Sizes in mm: x from the centre line, y rearward from mid-wheelbase, z from the pool floor.
- Job: the wall round a pool robot's filters and pump, between the chassis tub and the shell. It holds the water on the suction side.
- Tub: top edge at z 126.5, front wall's outer face at y -125.8; pilot holes for 4.2 screws at x ±139.3, y -108, 20 and 134. This part must also close three kinds of opening in the tub. Behind y 144 the rear wall ends at z 80, between side walls 262.4 apart. Each side wall has a slot 32.4 wide, open at the top, for a track motor's round nose, 32 across at y 108, z 66.5. The front wall has a notch about 8 wide at x -114, from z 106 up, with a 6 mm cable lying in its foot.
- Shell: a lip 15 below the rim must stand on this part all round except across the rear, between x ±92, where the shell has no lip and this part must itself reach the shell's wall; ribs on the lip reach down inside. The rim rises from z 209 at y -176 to 266 at y 161. Shell screws at x ±156, y -72 and 76, bosses at z 165.
- Lid pivots: 8 mm pins, stepped to 7, at x ±76, y 151, z 238. They carry the lid's arms, 16 wide with eyes 14 across.
- Rear grille: four 6 mm pegs at x ±85, z 182 and 214. Between them a 1 mm rubber flap must drain the bay.
- Tracks run below z 133, from x 150 to 192; floats lie above them.
- Suction: 10 kPa with blocked filters.
- 40,000 a year.

Suction sets the shape. A side wall about 100 mm high and 2.5 thick, free at the top, would see 0.01 x 100² x 3 / 2.5² = 48 MPa as a strip. Held at top and foot it sees 12.

So the upper edge turns inward as a flange, which the shell's ribs hook behind. At the front an apron 5 mm deep laps the outside of the tub's wall and keeps the foot from moving in.

Glass-filled PP gives the stiffness and stands pool water. Injection moulding forms the walls, hinge lugs and screw posts in one piece, and the walls lean 2° so that the core draws.

A ledge at z 136 clears the tracks by 3 mm and carries the floats and the four shell posts. The drain is nine windows of 12 x 27 rather than one opening: the 3 mm bars between them back the thin flap against the suction.

The model, in FreeCAD:

```python
"""Filter bay."""

import math
import FreeCAD as App
import Part
from FreeCAD import Vector

WALL = 2.5
SIDES = (-1, 1)
FAR = 400  # beyond every piece
AXLE_Y, AXLE_Z = 144, 66.5
MODULE = 2
RING_TEETH = 48
PINION_TEETH = 12
GEAR_CENTRES = MODULE * (RING_TEETH - PINION_TEETH) / 2
DRIVE_Y = AXLE_Y - GEAR_CENTRES
FLANK_FOOT = (-193, 197, 177, 170, 4.25, 4.1, 161, 168)
FLANK_TOP = (-187, 168, 152, 141, 4.1, 4.5, 193, 252)
SHOULDER = (-183, 165, 147.5, 137, 4.1, 4.5, 195.5, 254.5)
RIM = (-176, 161, 140, 131, 4.4, 4.7, 209, 266)
RING_POINTS = 28  # on each half
SHELL_T = 3
DECK_Y = -122.4
RIM_W = 4
RIM_LIP = 15
LIP_LEAN = 8
LIP_END = (92, 128)
SEAT_GAP = 0.1  # between faces that close the water's way
LIP_FOOT, BAY_FLANGE = RIM_W + RIM_LIP * math.tan(math.radians(LIP_LEAN)), 1.6  # the lip's foot inside the rim
GRILLE_PEGS, GRILLE_PEG_D = [(s * 85, z) for s in SIDES for z in (182, 214)], 6
SHELL_SCREWS, SHELL_BOSS_Z = [(s * 156, y) for s in SIDES for y in (-72, 76)], 165
LEAD_D = 6
HINGE_X = 76
HINGE_Y = 151
HINGE_Z = 238
ARM_W = 16
HINGE_PIN = 8
HINGE_TIP = 7
LUG_T = 5
ARM_EYE = 14
CHEEK_X, CHEEK_IN, RING_X, RING_R = 135, 131.2, 148, 60
TOP_Z = AXLE_Z + RING_R
TUB_FRONT = -126.5
TAIL_Z = 80
FENDER = [(-202, 89), (-186, 106), (TUB_FRONT + 1, 106)]
CLAMP_X = -114
BAY_SCREWS = [(s * 139.3, y) for s in SIDES for y in (-108, 20, 134)]
BAY = [(134.7, TUB_FRONT, 18), (134.7, 121, 30), (99, 162, 20)]  # x, y, corner radius at its foot
BAY_LEAN, SHELF_X = 2, 96
APRON_X, APRON_Y, APRON_H = 100, (TUB_FRONT - 2.1, TUB_FRONT + 0.5), 5  # laps the tub's front wall, which then holds the bay's against the suction
WING_X, WING_Y, WING_Z, POST_D = 171, (-95, 112), 136, 13.4
DRAINS = range(-60, 61, 15)
DRAIN_W = 12
DRAIN_Z = (177, 204)
NOSE_D = 32
CLEAR = 4.6

XY = App.Placement()
YZ = App.Placement(Vector(0, 0, 0), App.Rotation(Vector(1, 1, 1), 120))  # x along y, normal +x
XZ = App.Placement(Vector(0, 0, 0), App.Rotation(Vector(1, 0, 0), 90))  # normal -y


def slope(angle):
    return math.tan(math.radians(angle))


def polar(r, angle):
    return r * math.cos(math.radians(angle)), r * math.sin(math.radians(angle))


def outline(points, z=0, on=XY):
    """A closed wire through (x, y) or (x, y, corner radius), at height z over the plane."""
    corners, runs = [on.multVec(Vector(p[0], p[1], z)) for p in points], []
    for k, p in enumerate(points):
        here, r = corners[k], p[2] if len(p) > 2 else 0
        back = (corners[k - 1] - here).normalize()
        ahead = (corners[(k + 1) % len(points)] - here).normalize()
        if r:
            half = back.getAngle(ahead) / 2
            middle = (back + ahead).normalize()
            runs.append((here + back * (r / math.tan(half)), here + middle * (r / math.sin(half) - r), here + ahead * (r / math.tan(half))))
        else:
            runs.append((here,))
    edges = []
    for run, after in zip(runs, runs[1:] + runs[:1]):
        if len(run) == 3:
            edges.append(Part.Arc(*run).toShape())
        if (after[0] - run[-1]).Length > 1e-6:
            edges.append(Part.LineSegment(run[-1], after[0]).toShape())
    return Part.Wire(edges)


def inset(points, by):
    """The corners of an outline, moved inward."""
    corners = [Vector(p[0], p[1], 0) for p in points]
    turn = math.copysign(1, sum(a.x * b.y - a.y * b.x for a, b in zip(corners, corners[1:] + corners[:1])))
    moved = []
    for k, p in enumerate(points):
        a = (corners[k] - corners[k - 1]).normalize()
        b = (corners[(k + 1) % len(points)] - corners[k]).normalize()
        at = corners[k] + Vector(-a.y - b.y, a.x + b.x, 0) * (turn * by / (1 + a.dot(b)))
        r = p[2] if len(p) > 2 else 0
        moved.append((at.x, at.y, r and max(r - by * math.copysign(1, turn * a.cross(b).z), 0.3)))
    return moved


def rect(x0, x1, y0, y1, r=0):
    front, rear = r if isinstance(r, tuple) else (r, r)
    return [(x0, y0, front), (x1, y0, front), (x1, y1, rear), (x0, y1, rear)]


def both(points):
    """An outline from its half on +x."""
    return list(points) + [(-p[0], *p[1:]) for p in reversed(points) if p[0]]


def prism(points, z0, z1, draft=0.0, on=XY):
    """The outline drawn from z0 to z1; draft narrows it toward z1."""
    first = outline(points, z0, on)
    if not draft:
        return Part.Face(first).extrude(on.Rotation.multVec(Vector(0, 0, z1 - z0)))
    return Part.makeLoft([first, outline(inset(points, abs(z1 - z0) * slope(draft)), z1, on)], True, True)


def block(x0, x1, y0, y1, z0, z1, r=0, draft=0.0):
    return prism(rect(*sorted((x0, x1)), *sorted((y0, y1)), r), z0, z1, draft)


def along_x(points, x0, x1):
    """Points are (y, z)."""
    return prism(points, x0, x1, on=YZ)


def along_y(points, y0, y1):
    """Points are (x, z)."""
    return prism(points, -y0, -y1, on=XZ)


def pin(d, z0, z1, at=(0, 0), draft=0.0):
    """A round of diameter d at z0; draft narrows it toward z1."""
    h = abs(z1 - z0)
    foot, way = Vector(at[0], at[1], z0), Vector(0, 0, math.copysign(1, z1 - z0))
    if not draft:
        return Part.makeCylinder(d / 2, h, foot, way)
    return Part.makeCone(d / 2, d / 2 - h * slope(draft), h, foot, way)


def pin_x(d, x0, x1, at):
    return Part.makeCylinder(d / 2, x1 - x0, Vector(x0, at[0], at[1]), Vector(1, 0, 0))


def pin_y(d, y0, y1, at):
    return Part.makeCylinder(d / 2, y1 - y0, Vector(at[0], y0, at[1]), Vector(0, 1, 0))


def pair(*solids):
    """The solids and their twins on the other side."""
    return [*solids, *(s.mirror(Vector(0, 0, 0), Vector(1, 0, 0)) for s in solids)]


def height(row, y):
    return row[6] + (row[7] - row[6]) * (y - row[0]) / (row[1] - row[0])


def under(row, lift=0.0):
    """All that lies under a ring's plane."""
    return along_x([(-FAR, -FAR), (FAR, -FAR), (FAR, height(row, FAR) + lift), (-FAR, height(row, -FAR) + lift)], -FAR, FAR)


def shrunk(row, by, drop=0.0):
    """The ring moved in by so much, on its own plane less drop."""
    y0, y1 = row[0] + by, row[1] - by
    return (y0, y1, row[2] - by, row[3] - by, row[4], row[5], height(row, y0) - drop, height(row, y1) - drop)


def beneath(row, depth):
    """The ring at a depth under the leaning skin."""
    return shrunk(row, 0.92 * depth, 0.4 * depth)


def spline(points, start, end):
    curve = Part.BSplineCurve()
    curve.interpolate(Points=points, InitialTangent=start, FinalTangent=end, Parameters=[float(k) for k in range(len(points))])
    return curve.toShape()


def ring(row):
    """A closed section of the skin."""
    y0, y1, w0, w1, n0, n1 = row[:6]
    half = []
    for k in range(RING_POINTS + 1):
        c, s = polar(1, 180 * k / RING_POINTS - 90)
        n = n0 if s < 0 else n1
        r = (abs(c) ** n + abs(s) ** n) ** (-1 / n)
        share = (1 + r * s) / 2
        x, y = r * c * (w0 + (w1 - w0) * share), y0 + (y1 - y0) * share
        half.append(Vector(x, y, height(row, y)))
    front, rear = Vector(half[1].x, 0, 0), Vector(-half[-2].x, 0, 0)
    return Part.Wire([spline(half, front, rear),
                      spline([Vector(-p.x, p.y, p.z) for p in reversed(half)], rear, front)])


def lofted(*rows):
    return Part.makeLoft([ring(row) for row in rows], True, True)


def skin(depth=0.0):
    """The shell's body from the flank's foot to the shoulder, or what lies that deep inside it."""
    return lofted(*(beneath(row, depth) for row in (FLANK_FOOT, FLANK_TOP, SHOULDER)))


def hinge_room():
    return block(-LIP_END[0], LIP_END[0], LIP_END[1], FAR, 0, FAR)


def pin_slot(d, x0, x1, y, z, way):
    """A slot round a pin along x, open upward (1) or downward (-1)."""
    r, end = d / 2 + 0.1, z + way * 30
    return along_x([(y - r, z - way * r, r - 0.01), (y + r, z - way * r, r - 0.01), (y + r + 0.4, end), (y - r - 0.4, end)], x0, x1)


def nose_slot(by=0.0):
    """The slot in the tub's side for a track motor's nose, or one wider by so much on each side."""
    r = NOSE_D / 2 + 0.2 + by
    return rect(DRIVE_Y - r, DRIVE_Y + r, AXLE_Z - r - 0.2, TOP_Z + 20, (r, 0))


FENDER_Z = FENDER[1][1]


def bay_body(depth=0.0):
    return prism(inset(both(BAY), depth), TOP_Z, 262, BAY_LEAN)


def skirt(depth=0.0):
    """The round back of the bay, which closes the chassis' tail."""
    x = CHEEK_IN - 0.2 + depth
    r, rear = RING_R - 2.7 - depth, BAY[-1][1] - depth
    low, high = TAIL_Z + 0.2 - depth * 0.4 - AXLE_Z, rear - AXLE_Y
    foot = Vector(-x, AXLE_Y + math.sqrt(r * r - low * low), AXLE_Z + low)
    head = Vector(-x, rear + 0.3, AXLE_Z + math.sqrt(r * r - high * high))
    lines = [head, Vector(-x, rear, TOP_Z + 1 + depth), Vector(-x, AXLE_Y + 1 - depth, TOP_Z + 1 + depth), Vector(-x, AXLE_Y + 1 - depth, foot.z), foot]
    y, z = polar(r, 42)
    arc = Part.Arc(foot, Vector(-x, AXLE_Y + y, AXLE_Z + z), head).toShape()
    profile = Part.Wire([arc, *(Part.LineSegment(a, b).toShape() for a, b in zip(lines, lines[1:]))])
    return Part.Face(profile).extrude(Vector(2 * x, 0, 0))


def wing_profile(depth=0.0):
    """The flange and the ledge over the track on +x, from its underside up by depth."""
    return [(100, TOP_Z + depth), (RING_X + 0.6 - depth * 1.08, TOP_Z + depth), (RING_X + 1 - depth * 1.08, WING_Z + depth), (WING_X, WING_Z + depth)]


def drain_windows():
    return [along_y(rect(x - DRAIN_W / 2, x + DRAIN_W / 2, *DRAIN_Z, 3), 153, 170) for x in DRAINS]


def peg_holes():
    return [pin_y(GRILLE_PEG_D, 153, 170, at) for at in GRILLE_PEGS]


def bay_top(lift=0.0):
    """All under the bay's upper edge."""
    return under(RIM, lift - RIM_LIP - SEAT_GAP)


def bay_flange():
    """Turned in from the bay's upper edge; the shell's lip stands on it all round except across the rear, from pivot to pivot of the lid, where both are left out."""
    by = LIP_FOOT + BAY_FLANGE
    mouth = lofted(shrunk(RIM, by - 0.2, RIM_LIP + 10), shrunk(RIM, by + 0.2, RIM_LIP - 10))
    mouth = mouth.common(block(-FAR, FAR, DECK_Y + BAY_FLANGE, FAR, 180, FAR, 0, 0.6))
    return block(-FAR, FAR, -FAR, FAR, 150, 270).cut([bay_top(-WALL), mouth, hinge_room()])


def hinge_pockets(by=0.0):
    """The room for the arms' eyes, or that with its walls."""
    half = ARM_W / 2 + 0.4 + by
    return pair(block(HINGE_X - half, HINGE_X + half, 150, HINGE_Y + ARM_EYE / 2 + 0.7 + by, HINGE_Z - ARM_EYE / 2 - 1 - by, 262, 0, -0.5))


def hinge_slots(way):
    x = HINGE_X - way * (ARM_W / 2 + 0.3)
    return pair(pin_slot(HINGE_PIN if way > 0 else HINGE_TIP, x + way * 0.1, x - way * (LUG_T + 1), HINGE_Y, HINGE_Z, way))


def make_filter_bay():
    bay = bay_body().fuse(hinge_pockets(WALL)).common(bay_top())
    shelf = block(-SHELF_X, SHELF_X, 150, 180, 0, FAR).common(bay_top()).cut(bay_top(-WALL))
    bay = bay.fuse(shelf).removeSplitter()  # shuts the suction side off from the grille
    bay = bay.cut(block(-FAR, FAR, 140, FAR, 235, FAR).cut(skin(SHELL_T + 0.3)))
    bay = bay.fuse(block(-RING_X + 1, RING_X - 1, TUB_FRONT - 0.01, BAY[-1][1] + 0.01, TOP_Z, TOP_Z + WALL, 2)).removeSplitter()
    bay = bay.fuse([block(-APRON_X, APRON_X, *APRON_Y, TOP_Z, TOP_Z + WALL),
                    block(-APRON_X, APRON_X, *APRON_Y, TOP_Z, TOP_Z - APRON_H, 0, 6)]).removeSplitter()
    bay = bay.fuse(pair(along_y(wing_profile() + wing_profile(WALL)[::-1], *WING_Y))).removeSplitter()
    bay = bay.fuse(skirt()).removeSplitter()
    bay = bay.fuse([pin(POST_D, SHELL_BOSS_Z, WING_Z + 1, at, -1) for at in SHELL_SCREWS]).removeSplitter()

    lug_profile = [(HINGE_Y - 11, 262), (HINGE_Y - 10.5, HINGE_Z - 9, 4), (170, HINGE_Z - 28), (170, 262)]
    lugs = []
    for way in SIDES:
        x = HINGE_X + way * (ARM_W / 2 + 0.3)
        lugs.append(along_x(lug_profile, -FAR, FAR).common(block(x, x + way * LUG_T, 100, 180, 256, 200, 0, 0.5)))
    bay = bay.cut(bay_body(WALL).cut([bay_flange(), *pair(*lugs)]))
    bay = bay.cut(skirt(WALL).common(block(-FAR, FAR, -FAR, FAR, 0, TOP_Z)))

    tongue = along_x(nose_slot(-0.15), -FAR, FAR).cut(pin_x(NOSE_D + 0.6, 100, 150, (DRIVE_Y, AXLE_Z)))
    tongue = tongue.common(block(CHEEK_X - 2.8, CHEEK_X, 0, FAR, TOP_Z + 0.5, AXLE_Z + 9, 0, 0.5))
    bay = bay.fuse(pair(tongue)).removeSplitter()  # tongues that close the slots
    bay = bay.cut([pin(CLEAR + 4.4, SHELL_BOSS_Z - WALL, WING_Z - 1, at, -1) for at in SHELL_SCREWS])
    bay = bay.cut([pin(CLEAR, SHELL_BOSS_Z - 5, SHELL_BOSS_Z, at) for at in SHELL_SCREWS]
                  + [pin(CLEAR, TOP_Z, TOP_Z + WALL, at) for at in BAY_SCREWS])
    bay = bay.fuse(block(CLAMP_X - 3.7, CLAMP_X + 3.7, TUB_FRONT + 0.1, TUB_FRONT + 2.3, TOP_Z + 0.5, FENDER_Z + LEAD_D + 0.8, 0, 0.5)).removeSplitter()  # closes the lead's notch
    bay = bay.cut(hinge_pockets())
    bay = bay.cut(hinge_slots(1) + hinge_slots(-1))
    bay = bay.cut(drain_windows() + peg_holes())
    return bay.removeSplitter()


result = make_filter_bay()
Part.show(result)
```
